On the roof of a water gate's inlet chamber lies a 6 mm sponge sheet, whose edge wipes the moving leaf. A clamp has to hold it down. Coordinates: x from the gate's middle, y back from the fronts of the posts on which the leaf slides.

- Squeeze the sponge to 4 mm: six M4 standoffs rise 4 mm above the roof at (0, 16), (0, 78), (±104, 16) and (±165, 43).
- Support the sponge close to all that slides through it: the leaf's back at y = -0.25; two guide bars from x = ±120 to ±154, reaching y = 26.75, with lips out to ±165; and a 25 mm tube centred on (0, 50).
- These parts stray by up to 1 mm and must never touch the clamp.
- The frame's front flanges lie outside x = ±168, back to y = 17.
- Permanently wet and silty, under up to 270 mm of water. 200 a year.

The clamp must follow a stepped edge and a round one in a single plane, which a laser cuts in one pass from sheet. It is 1.5 mm stainless 304, since it stays under water.

Its front edge keeps 6 mm from the leaf, the guide bars and the tube, so 5 mm remain when they stray by 1. The sponge bridges that gap and is free to flex there.

The bar is a band 18 mm wide that steps back round each guide bar. Ears 9 mm wide run forward beside the lips and stop at y = 19, 2 mm behind the frame's flanges. A ring of 18.5 mm inner and 35 mm outer radius surrounds the tube and merges with the band. Overall length is 360.

Six plain 4.5 mm holes match the standoffs. The bar seats on them, so the squeeze does not depend on how hard the screws are turned.

The part in build123d (millimetres):

```python
"""Seal bar."""

from build123d import *

SHEET = 2
CLEAR = {3: 3.2, 4: 4.5, 5: 5.5, 6: 6.6, 8: 9}  # clearance holes
THIN = 1.5  # seal bar and cover ledge
FRAME_W = 400
BOARD_T = 15  # the blue plastic plate
POST_W = 45
UPRIGHT_D = 80
WALL_Y = BOARD_T + UPRIGHT_D  # front of the wall plate
ROOF_GAP = 6  # roof and seal bar to the leaf, its guide bars and the screw tube
SEAL_BAR_HOLES = ((-165, 43), (-104, 16), (0, 16), (0, 78), (104, 16), (165, 43))
SEAL_BAR_BACK, SEAL_BAR_L, SEAL_BAR_RING = 24, 360, 35  # its rear edge from leaf and guide bars; long; radius round the screw tube
RUN = 0.25  # play between leaf, posts and guide bars
GUIDE_X, GUIDE_T, GUIDE_LIP, GUIDE_SIDE_PLAY = 120, 27, 11, 1  # inner face; thickness; reach behind the post
GUIDE_OUT = FRAME_W / 2 - POST_W - GUIDE_SIDE_PLAY
SCREW_Y = 50  # the lift screw's axis
TUBE_D = 25


def wiper_section(gap, back, length):
    """A plate whose front edge follows the leaf's back and its guide bars, at a distance."""
    half = [(GUIDE_X - gap, gap - RUN), (GUIDE_X - gap, GUIDE_T - RUN + gap), (length / 2, GUIDE_T - RUN + gap), (length / 2, back)]
    with BuildSketch() as section:
        Polygon(*half, *[(-x, y) for x, y in reversed(half)], align=None)
    return section.sketch


def wiper_band(gap, ear_front):
    """The top seal or its bar: a band along the leaf, ears beside the guide bars' lips, and a ring round the screw tube."""
    back, lip = GUIDE_T - RUN + SEAL_BAR_BACK, GUIDE_OUT + GUIDE_LIP + gap
    with BuildSketch() as band:
        add(wiper_section(gap, back, SEAL_BAR_L))
        add(wiper_section(SEAL_BAR_BACK, WALL_Y, FRAME_W), mode=Mode.SUBTRACT)
        with Locations(*[(side * (lip + SEAL_BAR_L / 2) / 2, back) for side in (-1, 1)]):
            Rectangle(SEAL_BAR_L / 2 - lip, back - ear_front, align=(Align.CENTER, Align.MAX))
        with Locations((0, SCREW_Y)):
            Circle(SEAL_BAR_RING)
            Circle(TUBE_D / 2 + gap, mode=Mode.SUBTRACT)
    return band.sketch


with BuildPart() as bar:
    extrude(wiper_band(ROOF_GAP, BOARD_T + 2 * SHEET), THIN)
    with Locations(*SEAL_BAR_HOLES):
        Hole(CLEAR[4] / 2)

result = bar.part
```
